Lab staff take the top plate off a water bath for cleaning, without tools and often with wet gloves. I need the nut they turn.

The plate is 3 mm thick and drops over six M5 studs through 9 mm holes. Each stud stands 9 mm above the plate's upper face. Empty glass vessels clipped to the plate try to float and can lift it with about 40 N in all, so call it 7 N a nut. Nothing else stands near the studs.

It lives in warm steam with drips of dilute acid, and water shouldn't collect in it. Six go on each machine: 480 a year.

At 7 N the load decides nothing; grip, cover and cleaning do. The nut is turned from 303 bar, which cuts and threads freely and stands the damp. The sulphur that lets it cut freely also lets acid pit it sooner than 304, so drips should be rinsed off the same day, not left until the next cleaning.

The foot is 14 mm across, so, less its edge chamfer, it bears 2 mm all round on the plate beyond the 9 mm hole. Above it the body necks to 11 mm, then widens to a head of 16 mm, 7 mm high. Wet gloves would slip on a smooth head, so its rim has a straight knurl of 0.8 mm pitch, 16 mm across when finished. The 63 grooves are 0.35 mm deep and open at both ends, so water runs out of them. The neck gives fingertips an edge to pull against when the plate is wet.

The M5 thread is blind and 11 mm deep. The stud needs 9 mm, so the foot reaches the plate before the stud reaches the end of the thread. Closing the top also keeps drips off the stud. A 4 mm high cone finishes it, so water runs off. Overall height is 18 mm.

CAD program (CadQuery, mm):

```python
"""Thumb nut."""

import math
import cadquery as cq

PITCH = {3: 0.5, 4: 0.7, 5: 0.8, 6: 1, 8: 1.25}  # ISO 261 coarse threads
CORE = {3: 2.5, 4: 3.3, 5: 4.2, 6: 5, 8: 6.8}  # tap drills


def tapped(size, depth):
    """The room that drill and tap leave."""
    d, end = CORE[size], depth + 3 * PITCH[size]
    wall = [(size, -0.5), (size, depth), (d, depth), (d, end)]
    tip = end + 0.3 * d
    return (
        cq.Workplane("XZ")
        .polyline([(0, -0.5), *((w / 2, z) for w, z in wall), (0, tip)])
        .close()
        .revolve(360, (0, 0, 0), (0, 1, 0))
    )


# (diameter, z) points
THUMB_OUT = [(13, 0), (14, 0.5), (14, 3), (11, 4.5), (11, 7), (15, 7), (16, 7.5), (16, 14), (1, 18)]
THUMB_BORE = tapped(5, 11)
KNURL_D, KNURL_GROOVES = 16, 63  # straight knurl of 0.8 pitch, for wet gloves; the diameter is the finished one

part = (
    cq.Workplane("XZ")
    .polyline([(0, 0), *((d / 2, z) for d, z in THUMB_OUT), (0, 18)])
    .close()
    .revolve(360, (0, 0, 0), (0, 1, 0))
)

knurl = (
    cq.Workplane("XY")
    .polarArray(KNURL_D / 2, 0, 360, KNURL_GROOVES)
    .polygon(4, 0.5 * math.sqrt(2))  # its inner half is a 90 degree groove, 0.35 deep
    .extrude(18)  # only the head is wide enough to be cut
)

result = part.cut(knurl).cut(THUMB_BORE)
```
